- Plain bearing for a toy quadcopter's rotor shaft. It guides the shaft and takes the rotor's whole lift.
- Shaft: steel, 2.4 mm, up to 7,100 rpm, unlubricated, in open room air with some dust.
- Seat: a bore of 4.15 mm, 2.7 deep, in a plastic holder. The seat's end face is the datum.
- A collar on the shaft, 4.2 across, faces that end at a nominal 1.0 mm from it. The bush works between the two and must leave 0.15 there, half of the rotor's end play.
- The collar pushes toward the seat with up to 0.4 N.
- Screw heads nearby leave a free circle of 8 mm round the axis.
- Four per craft, 400,000 a year.

Running dry against steel at this speed calls for a slippery plastic, and acetal moulds to size without machining.

A flange 5.8 across and 0.85 thick takes the collar. The ring of contact is about 9 mm², so 0.4 N presses with 0.045 MPa; at 1.25 m/s on the mean radius the product is 0.06 MPa m/s at top speed, against about 0.1 that dry acetal usually takes. The lift pushes the flange against its seat, so the bush can't work loose in flight.

The shank is 2.5 long. Eight small ribs bring it to 4.25 across, 0.1 over the bore. They crush as it goes in, and the shank between them, 4.17 across, is pressed by 0.02 too. That grips with little squeeze on the running bore, which closes by about 0.02. The end of the shank is bevelled to start it straight. The running bore is 2.5, which leaves 0.1 on the shaft, about 0.08 once the bush is pressed in, for moulding scatter and warmth.

The part in FreeCAD (millimetres):

```python
"""Lower bush."""

import FreeCAD as App
import Part
from FreeCAD import Vector

JOURNAL_D = 2.5
BUSH_D, BUSH_L, BUSH_FLANGE_D, BUSH_FLANGE_T = 4.25, 2.5, 5.8, 0.85
BUSH_RIBS, BUSH_RIB_R, BUSH_RIB_H = 8, 0.6, 0.04
UP = Vector(0, 0, 1)


def bush():
    """Flange on z = 0, the seat's end face, and a shank with crush ribs below it. Drawn upside down: in the craft the flange faces down, and the shaft's collar keeps it in."""
    bottom = Vector(0, 0, -BUSH_L)
    core = Part.makeCylinder(BUSH_D / 2 - BUSH_RIB_H, BUSH_L, bottom)
    rib = Part.makeCylinder(BUSH_RIB_R, BUSH_L, Vector(BUSH_RIB_R - BUSH_D / 2, 0, -BUSH_L))
    ribs = [rib.rotated(Vector(0, 0, 0), UP, i * 360 / BUSH_RIBS) for i in range(BUSH_RIBS)]
    shank = core.multiFuse(ribs).removeSplitter()

    # lead-in
    profile = Part.makePolygon([
        Vector(BUSH_D / 2 - 0.2, 0, -BUSH_L),
        Vector(BUSH_D / 2 + 0.1, 0, 0.6 - BUSH_L),
        Vector(BUSH_D / 2 + 0.1, 0, -BUSH_L),
        Vector(BUSH_D / 2 - 0.2, 0, -BUSH_L),
    ])
    shank = shank.cut(Part.Face(profile).revolve(Vector(0, 0, 0), UP, 360))

    flange = Part.makeCylinder(BUSH_FLANGE_D / 2, BUSH_FLANGE_T)
    hole = Part.makeCylinder(JOURNAL_D / 2, BUSH_L + BUSH_FLANGE_T + 2, bottom - UP)
    return shank.fuse(flange).cut(hole).removeSplitter()


result = bush()
Part.show(result)
```
